- Closes the open end of a frame tube on a paddock stand, to keep water and dirt out.
- The tube is S235 steel, 32 mm outside and 28 mm inside, cut square. Its end points almost straight up.
- A wheel turns on each side of the tube. The wheels' facing sides are 40 mm apart, and the tube is midway between them.
- No working load, only knocks from shoes and tools.
- The frame is powder-coated in an oven after the cap is on.
- 3,000 a year; wet and oily floors.

Because the tube end faces up, it would collect water, so the seal has to be complete and permanent. A plastic plug couldn't go through the oven, and could be lost later. A steel disc welded all round solves both.

It is laser-cut from S235 sheet, which needs no press tool, and tumbled to take off the sharp edge. The 2 mm thickness matches the tube's wall, so both sides of the seam heat alike. The 32 mm diameter makes it flush with the tube and keeps at least 4 mm to each wheel, less the weld bead. A flat face is enough, since nothing rests on it.

CAD program (CadQuery, mm):

```python
"""End cap."""

import cadquery as cq

TUBE_D = 32
CAP_T = 2
TUBE_R = TUBE_D / 2

cap = cq.Workplane("XY").circle(TUBE_R).extrude(CAP_T)

result = cap
```
